The force coil of a precision balance hangs from a lever into the ring gap of a magnet. A former has to carry the winding there without touching anything. Heights are below the lever's seat.

- Winding: 600 turns of 0.11 mm wire, wound directly on the part, 1.7 mm thick and 6 mm tall, 29.3 mm mean diameter, from 5 to 11 mm down.
- Gap: between a pole shoe of 25 mm diameter, its top 5 mm down, and a bore of 32.2 mm. The gap's floor is 17.5 mm down.
- Movement: 0.7 mm up and down. Keep 0.5 mm clear at the sides.
- Lever: 3.8 mm holes, 7 mm before and behind the axis, for M3 screws that reach 3.5 mm below the seat. A 4 mm pin through the lever into the pole shoe sets the centre.
- Force 0.5 N; heat 0.07 W.
- The two leads leave upward, outside the gap.
- 3,000 a year.

Only 3.6 mm lies between pole shoe and bore, and the winding takes 1.7 mm of it. The former therefore has to be thin and true. I turn it from aluminium, which is non-magnetic and leads the coil's heat into the lever. Anodising insulates the wire from the metal.

The sleeve under the winding is 26 mm inside and 27.6 mm outside, a wall of 0.8 mm. It clears the pole shoe by 0.5 mm, and the 31 mm flanges clear the bore by 0.6 mm. As a closed metal ring in the field, the sleeve also damps the lever's swing.

The top is a web 3.7 mm thick, enough thread for the screws' 3.5 mm. It stands 1.3 mm above the pole shoe, so 0.6 mm remains when the lever dips by 0.7 mm.

A 4 mm hole in the middle fits the centring pin. A 1 mm hole through the upper flange brings the leads up from the winding.

The model, in build123d:

```python
"""Coil former. It hangs under the lever, with z = 0 on its seat. A pin through its middle hole into the pole shoe centres it while its screws are tightened."""

from math import radians, tan
from build123d import *

DRAFT = 1
SEAT_PAD_Z = 29
COIL_Y = 90
LEVER_Z = 52
COIL_SEAT_Z = LEVER_Z + 1.5
POT_H = 19.5
DOWEL_D = 4
FORMER_BORE, FORMER_TOP, COIL_BORE, COIL_D, COIL_H, COIL_SCREW_Y = 26, 3.7, 27.6, 31, 6, 7
LEAD_AT = (10.2, -10.2)  # the coil's leads rise through the former here, clear of the gap
POT_TOP = SEAT_PAD_Z + POT_H


def peg(at, d, z0, z1, angle=DRAFT):
    """A round boss or core pin that narrows from z0 to z1; a negative angle widens it."""
    h, plane = abs(z1 - z0), Plane((*at, z0), z_dir=(0, 0, z1 - z0))
    return Solid.make_cone(d / 2, d / 2 - h * tan(radians(angle)), h, plane) if angle else Solid.make_cylinder(d / 2, h, plane)


def turned(*points):
    """A piece of revolution about Z from the (radius, z) corners of its section."""
    with BuildPart() as piece:
        with BuildSketch(Plane.XZ):
            Polygon(*points, align=None)
        revolve(axis=Axis.Z)
    return piece.part


COIL_SCREWS = [(0, COIL_Y + s * COIL_SCREW_Y) for s in (-1, 1)]

a, b, c, pin, top = FORMER_BORE / 2, COIL_BORE / 2, COIL_D / 2, DOWEL_D / 2, POT_TOP - COIL_SEAT_Z
with BuildPart() as former:
    add(turned((pin, 0), (c, 0), (c, top), (b, top), (b, top - COIL_H), (c, top - COIL_H), (c, top - COIL_H - 0.8), (a, top - COIL_H - 0.8), (a, -FORMER_TOP), (pin, -FORMER_TOP)))
    add([peg((x, y - COIL_Y), 3, 0, -FORMER_TOP, 0) for x, y in COIL_SCREWS] + [peg(LEAD_AT, 1, 0, top - 0.1, 0)], mode=Mode.SUBTRACT)  # M3

result = former.part
```
